A mower's starter battery rides outside the left frame rail, where it can be lifted out upwards. It needs a carrier fixed to the rail.

- Battery: 196 mm long (along the rail), 132 mm wide, 165 mm high, 8 kg, its edges rounded to 5 mm.
- Rail: steel tube, 60 mm high. Its lower edge is 87 mm above the battery's underside, and its outer face is the only place to fix to.
- Hold-down: a bar across the battery's top, pulled down by two M6 bolts 180 mm long, one past the middle of each end, 202.6 mm apart.
- The battery may not shift in any direction under 2 g shocks.
- Rain, mud and spilt acid must drain away.
- Quantity: 1,000 a year.

The rail sits higher than the battery's base, so the tray hangs from it. One S235 sheet, 3 mm thick, is bent to a U with unequal sides. The inner side is 140 mm high and overlaps the rail by 53 mm for the weld; the outer side is a 40 mm lip.

The U is 132.8 mm wide inside, 0.4 mm more than the battery on each side. Lengthwise the hold-down bolts do the locating: their holes put them 0.3 mm from the battery's ends. The ends of the tray can therefore stay open, and water runs out.

The floor is 256 mm long, 30 mm past the battery at each end, to make room for the bolts. At 2 g the battery's 157 N acts 69 mm from the rail, which bends the inner side to only 28 MPa.

The model, in OpenSCAD:

```openscad
// Battery tray.

$fn = 96;

SIDES = [-1, 1];  // the tray's two ends
SHEET = 3;
BATTERY = [196, 132, 165];
BATTERY_BOLT = BATTERY[0] / 2 + 3.3;
BEND = 1.25 * SHEET;  // inside radius

y = BATTERY[1] / 2 + 1.9;
inner = y - SHEET / 2;
outer = y + SHEET / 2;
width = BATTERY[0] + 60;
high_wall = 140;
low_wall = 40;
eps = 0.01;

// area within the bends of radius r, open to the top
module trough(r, top) {
    bend_y = inner - BEND;
    hull() {
        for (s = [-1, 1])
            translate([s * bend_y, BEND])
                circle(r);
        translate([-bend_y - r, BEND])
            square([2 * (bend_y + r), top - BEND]);
    }
}

module profile() {
    difference() {
        // bends: inside, then outside
        trough(BEND + SHEET, high_wall);
        trough(BEND, high_wall + eps);

        // low wall
        translate([0, low_wall])
            square([outer + eps, high_wall - low_wall + eps]);
    }
}

difference() {
    rotate([90, 0, 90])
        linear_extrude(width, center = true)
            profile();

    // battery bolts
    for (s = SIDES)
        translate([s * BATTERY_BOLT, 0, -SHEET - eps])
            cylinder(d = 6.6, h = SHEET + 2 * eps);
}
```
